Between knuckle and middle joint, a prosthetic finger's gear cage needs a shell in two halves, split on the finger's mid-plane. This half is needed 300 times a year. Sizes are in mm, x from the knuckle axis and z from the mid-plane. The cage's plate has its outer face at z = 5.7. Two pillars at x = 14.4, 7.8 to either side, end at z = 7.2 in 2.3 mm necks with M1.6 threads. Bush ends 3 across reach z = 7.85 at x = 0 and 9.6. Gears reach 7.5 from the centreline. The knuckle base swings 90° out of the palm side. At x = 38.4 the fingertip turns, with a round end of 7.4 radius, and at 101.5° it must come to rest on this shell. A moving flat cable, 0.1 x 3.5, runs down the back and may not bend tighter than R4. Neighbouring fingers stand at a 22 mm pitch, and technicians inspect the gears through the shell.

The gears must be seen, and there is no call for a mould at a few hundred a year, so the half is printed in clear PETG, sanded and clear-coated.

The cage is strong by itself, and the shell shouldn't squeeze it. Its bosses stand at z = 6.0, 0.3 mm off the plate, and end level with the pillars at 7.2 mm. The screw heads seat on the steel necks and merely keep the plastic on.

The half is 9.7 to 9.8 mm wide, so two neighbours at 22 mm keep about 2.4 mm between them. Inside it clears the plate to 6.9 mm, which leaves 2.8 mm of wall. A window on the palm side lets the base swing.

The cable has a slot 0.6 mm high and, with the other half, 4.4 mm wide, whose floor keeps it off the gears. At the middle joint the floor runs on as a saddle of R8.65 and then R4.5. The end is cut to the fingertip's sweep, so the closed finger rests on it.

The part in CadQuery (millimetres):

```python
"""Long housing right."""

import math
import cadquery as cq

FINGER_TRAVEL = 90
MODULE = 0.4
PINION, WHEEL = 12, 36
PITCH = MODULE * (PINION + WHEEL) / 2  # from shaft to shaft
LONG_L = 4 * PITCH  # from the knuckle to the middle joint
ROOM = 4.5
SEAT = 3
PLATE_T = 1.2
LOBE_R = 1.8
PLATE_Z = ROOM + PLATE_T
PILLAR_NECK = 2.3
PILLAR_X, PILLAR_Y = 1.5 * PITCH, 7.8
BOSS_Z = PLATE_Z + 0.3  # the housings' bosses stand clear of the gear plates: the pillars alone set the cage's width
EAR_T = 1.2
EAR_Z = PLATE_Z + 1
BASE_CRANK, TIP_CRANK = (5.6, -32), (5.2, 55)  # radius and angle of the link's pins
SMALL_HEAD_ROOM = 3.7
SADDLE_R, SADDLE_T = 8.65, 0.9
GUIDE_H, GUIDE_W = 0.6, 4.4
GUIDE_Y = -SADDLE_R - GUIDE_H / 2
NOSE_R, SADDLE_ARC, NOSE_ARC = 4.5, 22, 63  # the middle joint's saddle ends in a tighter curve, clear of the bevel pinion
RIB_R, RIB_ROOT = 5.6, (-6.7, -3.9)  # its rib passes the bevel wheel, and slopes up past the first wheel
HOUSING_ROWS = [(0, -10.4, 10.4, 9.4, 4), (5, -10.6, 10.6, 9.4, 4), (14, -11.1, 11, 9.7, 4), (26, -10.9, 10.8, 9.7, 4), (39, -10.5, 10.5, 9.7, 4)]
CHEEK_R = 7.4
TIP_FRONT_X = 9.6
PIVOT_EYE = 4.4  # the opening in a cheek over each pivot
PILLAR_SCREW_SEAT = PLATE_Z + 1.5
BARREL_R, BARREL_W = 11.2, 9.8
GEAR_ROOM_R, INNER_Z = 9.4, 6.9
JOINT_GAP = 1.8


def polar(radius, angle):
    return radius * math.cos(math.radians(angle)), radius * math.sin(math.radians(angle))


def eased(rows, count):
    """Rows at even steps, on curves through the given rows that never overshoot them."""
    steps = [math.hypot(b[0] - a[0], max(abs(v - u) for u, v in zip(a[1:4], b[1:4]))) for a, b in zip(rows, rows[1:])]
    rates = [[(v - u) / h for u, v in zip(a, b)] for a, b, h in zip(rows, rows[1:], steps)]
    slopes = [rates[0], *([2 * p * q / (p + q) if p * q > 0 else 0 for p, q in zip(a, b)] for a, b in zip(rates, rates[1:])), rates[-1]]
    out = []
    for i in range(count):
        s, k = i * sum(steps) / (count - 1), 0
        while k < len(steps) - 1 and s > steps[k]:
            s, k = s - steps[k], k + 1
        t, h = s / steps[k], steps[k]
        out.append([(1 + 2 * t) * (1 - t) ** 2 * a + t * (1 - t) ** 2 * h * p + t * t * (3 - 2 * t) * b + t * t * (t - 1) * h * q
                    for a, b, p, q in zip(rows[k], rows[k + 1], slopes[k], slopes[k + 1])])
    return out


def half_body(rows, count):
    """One half of a digit's housing, lofted along X through rounded sections that stand on z = 0."""
    wires = []
    for x, back, front, half, fullness in eased(rows, count):
        turns = [k * math.pi / 14 for k in range(15)]
        reach = [(abs(math.cos(t)) ** fullness + abs(math.sin(t)) ** fullness) ** (-1 / fullness) for t in turns]
        points = [cq.Vector(x, (front + back) / 2 + (front - back) / 2 * r * math.cos(t), half * r * math.sin(t)) for r, t in zip(reach, turns)]
        wires.append(cq.Wire.assembleEdges([cq.Edge.makeSpline(points, parameters=list(range(15))), cq.Edge.makeLine(points[-1], points[0])]))
    return cq.Solid.makeLoft(wires)


def link_length(length):
    (ax, ay), (bx, by) = polar(*BASE_CRANK), polar(*TIP_CRANK)
    return math.hypot(length + bx - ax, by - ay)


def middle_bend(length, knuckle_bend):
    """How far the link bends the middle joint."""
    x, y = polar(BASE_CRANK[0], BASE_CRANK[1] - knuckle_bend)
    span = math.hypot(x - length, y)
    corner = math.acos((span ** 2 + TIP_CRANK[0] ** 2 - link_length(length) ** 2) / (2 * span * TIP_CRANK[0]))
    return math.degrees(math.atan2(y, x - length) % math.tau - corner) - TIP_CRANK[1]


PILLARS = [(PILLAR_X, side * PILLAR_Y) for side in (1, -1)]

length, gap, window = LONG_L, JOINT_GAP, -125
joint = cq.Workplane("XY", origin=(length, 0, 0))

barrel = (
    cq.Workplane("XY")
    .circle(BARREL_R)
    .extrude(BARREL_W)
    .faces(">Z")
    .edges()
    .fillet(3)
    .rotate((0, 0, 0), (0, 0, 1), 180)
)
housing = barrel.union(cq.Workplane(obj=half_body(HOUSING_ROWS, 12)))

# What the fingertip sweeps as it bends
housing = (
    housing
    .cut(joint.circle(CHEEK_R + 0.5).extrude(12, both=True))
    .cut(joint.center(5 - gap, 0).rect(10, 40).extrude(12, both=True))
    .cut(
        joint.transformed(rotate=(0, 0, middle_bend(length, FINGER_TRAVEL)))
        .polyline([(0, 0), (30, 0), (30, 10.5), (TIP_FRONT_X - 0.3, 10.5), (TIP_FRONT_X - 0.4, 9.2), (TIP_FRONT_X - 2.2, CHEEK_R + 0.1), (0, CHEEK_R + 0.1)])
        .close()
        .extrude(12, both=True)
    )
)

# Gear room, and the window in which the base swings
gear_room = (
    cq.Workplane("XY")
    .box(length, 2 * GEAR_ROOM_R - 0.4, 2 * INNER_Z, centered=(False, True, True))
    .edges("|X")
    .fillet(2.5)
)
housing = (
    housing
    .cut(gear_room)
    .cut(cq.Workplane("XY").circle(GEAR_ROOM_R).extrude(INNER_Z + 0.2, both=True))
    .cut(
        cq.Workplane("XY")
        .polyline([(4, 0), (4, 15), (-15, 15), (-15, -15), polar(16, window), (0, 0)])
        .close()
        .extrude(INNER_Z + 0.2, both=True)
    )
)

# Bosses that sit on the pillars' ends, under the screws' heads
pillar_ends = cq.Workplane("XY", origin=(0, 0, BOSS_Z)).pushPoints(PILLARS)
housing = (
    housing
    .union(pillar_ends.circle(LOBE_R + 0.3).extrude(INNER_Z - BOSS_Z + 0.2))
    .cut(pillar_ends.rect(6, 2 * LOBE_R + 0.4).extrude(-8))
    .cut(pillar_ends.circle(PILLAR_NECK / 2 + 0.1).extrude(4, both=True))
    .cut(
        cq.Workplane("XY", origin=(0, 0, PILLAR_SCREW_SEAT))
        .pushPoints([(x, 1.5 * y) for x, y in PILLARS])
        .slot2D(PILLAR_Y + SMALL_HEAD_ROOM, SMALL_HEAD_ROOM, 90)
        .extrude(4)
    )
)

# The cable's slot: a floor that keeps it off the gears, and a roof that rises gently behind the back pillar
roof, floor, inside = GUIDE_Y - GUIDE_H / 2, GUIDE_Y + GUIDE_H / 2, SADDLE_T - SADDLE_R
for start, end in ((PILLAR_X - 9, PILLAR_X - 4.8), (PILLAR_X + 3, length - gap)):
    housing = housing.union(
        cq.Workplane("XY", origin=(start, inside - 2, 0))
        .box(end - start, 2, GUIDE_W / 2 + SADDLE_T, centered=False)
    )
housing = housing.union(
    joint.polyline([(RIB_ROOT[0], inside), (-gap, inside), (-gap, -RIB_R), (RIB_ROOT[1], -RIB_R)])
    .close()
    .extrude(GUIDE_W / 2 + SADDLE_T)
)
housing = housing.cut(
    cq.Workplane("XY")
    .polyline([(3, roof), (PILLAR_X - 9, roof), (PILLAR_X - 3, roof - 0.55), (PILLAR_X + 3, roof - 0.55), (PILLAR_X + 9, roof), (length, roof), (length, floor),
               (PILLAR_X + 5.5, floor), (PILLAR_X + 2.5, floor + 0.25), (PILLAR_X - 7, floor), (PILLAR_X - 9.5, floor + 0.3), (3, floor + 0.3)])
    .close()
    .extrude(GUIDE_W / 2, both=True)
)

# The floor runs on round the middle joint as a saddle, over which the cable is drawn
turn = SADDLE_ARC - 90
tip = turn + NOSE_ARC


def nose(radius, angle):
    """A point about the centre of the saddle's tighter end."""
    (cx, cy), (x, y) = polar(SADDLE_R - NOSE_R, turn), polar(radius, angle)
    return cx + x, cy + y


saddle = (
    joint.moveTo(-gap - 1, floor)
    .lineTo(0, floor)
    .threePointArc(polar(SADDLE_R, (turn - 90) / 2), polar(SADDLE_R, turn))
    .threePointArc(nose(NOSE_R, (turn + tip) / 2), nose(NOSE_R, tip))
    .tangentArcPoint(nose(NOSE_R - SADDLE_T, tip), relative=False)
    .threePointArc(nose(NOSE_R - SADDLE_T, (turn + tip) / 2), nose(NOSE_R - SADDLE_T, turn))
    .threePointArc(polar(SADDLE_R - SADDLE_T, (turn - 90) / 2), (0, inside))
    .lineTo(-gap - 1, inside)
    .close()
    .extrude(GUIDE_W / 2)
)
saddle_mid, nose_mid = SADDLE_R - SADDLE_T / 2, NOSE_R - SADDLE_T / 2
rib = (
    joint.polyline([(-gap, inside - 0.4), (0, -saddle_mid), polar(saddle_mid, turn), nose(nose_mid, (turn + tip) / 2), nose(nose_mid, tip),
                    (0, -RIB_R), (-gap, -RIB_R)])
    .close()
    .extrude(GUIDE_W / 2)
)
housing = housing.union(saddle.union(rib))

# Seats for the ends of the pivot bushes
housing = (
    housing
    .cut(cq.Workplane("XY").pushPoints([(0, 0), (PITCH, 0)]).circle(SEAT / 2 + 0.15).extrude(EAR_Z + EAR_T + 0.3))
    .cut(cq.Workplane("XY", origin=(0, 0, EAR_Z + EAR_T + 0.3)).circle(PIVOT_EYE / 2).extrude(4))
)

result = housing
```
